In a servo motor the rear bearing fixes the shaft lengthwise, and this part must keep its outer ring from moving forward. The bearing is 35 mm across, its inner ring 21.4 mm, and its front face stands 0.2 mm proud of the shield round it. Three M3 × 18 screws come through the shield from behind on a 44 mm circle at 30°, 150° and 270°, and reach 3.5 mm past the bearing's face. At 90°, two board headers stand 24.1 mm from the axis over a width of 19.4 mm. The shaft turns inside at 19 mm diameter, and wire ends and pegs begin 5.2 mm in front of the bearing's face. The quantity is 8,000 a year.

The screw heads are on the far side, so the plate itself must be the nut. That sets its thickness: 3 mm gives M3 six turns of thread, leaves the screws 0.5 mm proud, and stays 2.2 mm from the winding's pegs.

S355 sheet is strong enough for those threads and cheap. The plate is blanked and its bore pierced in one stroke. The three tapping holes, at 2.5 mm, are narrower than the sheet is thick, which overloads an ordinary punch, so they are drilled and tapped in a jig. Then the plate is zinc plated.

Its 30 mm bore covers the outer 2.5 mm of the bearing and clears the turning inner ring by 4.3 mm all round. At 0.45 Nm each screw pulls about 0.45/(0.19 × 0.003) = 790 N, so the bearing is clamped with some 2.4 kN.

The outline is a rounded triangle. Its corners reach 26.7 mm to surround the screws, while the side at 90° stays within 22.7 mm and passes the headers with 1.4 mm to spare.

The model, in FreeCAD:

```python
"""Bearing retainer."""

import math
import FreeCAD as App
import Part
from FreeCAD import Vector

SHOULDER_D = 30
POST_PCD = 44
RETAINER_ANGLES = (30, 150, 270)
RETAINER_T = 3


def polar(radius, angle):
    return radius * math.cos(math.radians(angle)), radius * math.sin(math.radians(angle))


def turned(corners, angle):
    """Corners (x, y, ...) turned about the axis."""
    c, s = polar(1, angle)
    return [(x * c - y * s, x * s + y * c, *rest) for x, y, *rest in corners]


def around(corners, count):
    """The corners of one sector, repeated all round."""
    return [corner for k in range(count) for corner in turned(corners, 360 * k / count)]


RETAINER_SCREWS = [polar(POST_PCD / 2, angle) for angle in RETAINER_ANGLES]
RETAINER_OUTLINE = around([(*polar(28, RETAINER_ANGLES[0]), 5), (*polar(24, RETAINER_ANGLES[0] + 60), 16)], 3)


def rounded(corners):
    """A face through corners (x, y, radius)."""
    points = [Vector(x, y, 0) for x, y, _ in corners]
    arcs = []
    for i, (_, _, radius) in enumerate(corners):
        point = points[i]
        back = (points[i - 1] - point).normalize()
        ahead = (points[(i + 1) % len(points)] - point).normalize()
        half = back.getAngle(ahead) / 2
        inward = (back + ahead).normalize()
        setback = radius / math.tan(half)
        middle = point + inward * (radius / math.sin(half) - radius)
        arcs.append((point + back * setback, middle, point + ahead * setback))

    edges = []
    for i, (start, middle, end) in enumerate(arcs):
        edges.append(Part.Arc(start, middle, end).toShape())
        edges.append(Part.LineSegment(end, arcs[(i + 1) % len(arcs)][0]).toShape())
    return Part.Face(Part.Wire(edges))


retainer = rounded(RETAINER_OUTLINE).extrude(Vector(0, 0, RETAINER_T))
retainer = retainer.cut(Part.makeCylinder(SHOULDER_D / 2, RETAINER_T + 2, Vector(0, 0, -1)))
for x, y in RETAINER_SCREWS:
    retainer = retainer.cut(Part.makeCylinder(3 / 2, RETAINER_T + 2, Vector(x, y, -1)))

result = retainer
Part.show(result)
```
